- Job: close the charge jack in a prosthetic arm's socket against rain, and stay attached while the wearer charges.
- Datum: the jack's axis, at the top of the soft rubber collar round it.
- Collar: 5.7 mm bore, 8 mm outside. The jack's end lies 2.2 mm below the top.
- Anchor: a rubber post, 3.6 mm across, level with the collar's top, 7.4 mm to one side of the axis.
- Room: a switch hood begins 9.9 mm from the axis, beyond the post. Walls stand 6 mm away on the opposite side and 8 mm away on the other two.
- Opened daily with one hand. It must fold back far enough for the charging plug.
- 400 a year.

A cap that seals by squeeze and folds on its own strap suits soft chloroprene. It is pressed in one piece, in a mould that parts under the lid.

The plug is 6.1 mm across in a 5.7 mm bore, so it seals all round. It is 1.8 mm deep and stops 0.4 mm short of the jack; its last 0.4 mm tapers to 5.3 mm to find the hole.

The lid is 1 mm thick and 8 mm across, the size of the collar. A tab reaches 6.8 mm from the axis, inside the 8 mm wall, and gives a fingernail something to lift.

The strap is 3.6 mm wide and 1 mm thick, and ends in a round pad that is bonded to the post. Between collar and post 1.6 mm is free, and there it folds.

The model, in FreeCAD:

```python
"""Jack cap. It plugs the rubber collar round the jack, and folds back on its tether for charging."""

import math
import FreeCAD as App
import Part
from FreeCAD import Vector

SEAL_FLOOR = 1
COLLAR_D = 8
COLLAR_BORE = 5.7
CAP_TETHER = 7.4


def chain(a, b):
    """A face round two circles (u, v, radius), joined by their tangents."""
    way, spread = math.atan2(b[1] - a[1], b[0] - a[0]), math.acos((a[2] - b[2]) / math.dist(a[:2], b[:2]))

    def rim(eye, angle):
        u, v, r = eye
        return Vector(u + r * math.cos(angle), v + r * math.sin(angle), 0)

    a1, a2 = rim(a, way - spread), rim(a, way + spread)
    b1, b2 = rim(b, way - spread), rim(b, way + spread)
    edges = [
        Part.LineSegment(a1, b1).toShape(),
        Part.Arc(b1, rim(b, way), b2).toShape(),
        Part.LineSegment(b2, a2).toShape(),
        Part.Arc(a2, rim(a, way + math.pi), a1).toShape(),
    ]
    return Part.Face(Part.Wire(edges))


cap = chain((0, 0, COLLAR_D / 2), (0, -5, 1.8)).extrude(Vector(0, 0, SEAL_FLOOR))
tether = chain((0, 0, 1.8), (CAP_TETHER, 0, 1.8)).extrude(Vector(0, 0, SEAL_FLOOR))
plug = Part.makeCylinder(COLLAR_BORE / 2 + 0.2, 1.4, Vector(0, 0, -1.4))
plug_tip = Part.makeCone(COLLAR_BORE / 2 - 0.2, COLLAR_BORE / 2 + 0.2, 0.4, Vector(0, 0, -1.8))

result = cap.multiFuse([tether, plug, plug_tip]).removeSplitter()
Part.show(result)
```
